Design the stay that hangs under the drive plate at each rear flank of a pallet truck. It has three jobs: it holds the top of the removable skirt, gives a fitter's jack something to push on, and takes an eye bolt for towing a dead truck.

All heights are below the plate's underside. The stay's outer face lies on the skirt's inner face, which is flat and upright there. The skirt's M8 screw comes in from outside at 100. The eye bolt, DIN 580 M16, goes in at 45, on the same vertical line.

The jack pushes up with at most 7.3 kN, with the skirt off. One eye may take the whole tow, 1.5 kN square to the face. The skirt carries a bumper rail whose top is at 160. The plate is 15 mm steel. Make 300 a year, for dry halls.

Towing decides the thickness, because it bends the stay about its root at the plate. A 40 × 15 section bears 1,500 × 45 / (40 × 15² / 6) = 45 MPa. The same 15 mm gives the eye bolt nearly one diameter of thread, so no nut has to be welded on behind.

The stay is a laser-cut strip of S355, welded to the plate's underside, with both threads drilled and tapped through it.

It reaches 118 down. That is 18 past the skirt's screw, and it leaves 42 above the bumper rail. The square lower end is the jacking face. Its corners are rounded to R6.

Jacking hardly loads it: beside the M16 hole, 7,300 / ((40 − 16) × 15) = 20 MPa.

CAD program (FreeCAD, mm):

```python
"""Tail stay. y is the height above the floor; the plate's underside is at y = 295."""

import FreeCAD as App
import Part
from FreeCAD import Vector

PLATE_LOW = 295
STAY_W = 40
STAY_T = 15
STAY_LOW = 177
STAY_SCREW = 195
TOW_Z = 250
TOW_THREAD = 16


def bore(shape, d, places, length=1000):
    """Holes of diameter d at places, reaching length / 2 each way."""
    return shape.cut([Part.makeCylinder(d / 2, length, Vector(x, y, -length / 2)) for x, y in places])


stay = Part.makeBox(STAY_W, PLATE_LOW - STAY_LOW, STAY_T, Vector(-STAY_W / 2, STAY_LOW, 0))
low_corners = [
    e for e in stay.Edges
    if abs(e.CenterOfMass.y - STAY_LOW) < 1e-6 and abs(e.CenterOfMass.z - STAY_T / 2) < 1e-6
]
stay = stay.makeFillet(6, low_corners)
stay = bore(stay, TOW_THREAD, [(0, TOW_Z)])
stay = bore(stay, 8, [(0, STAY_SCREW)])

result = stay
Part.show(result)
```
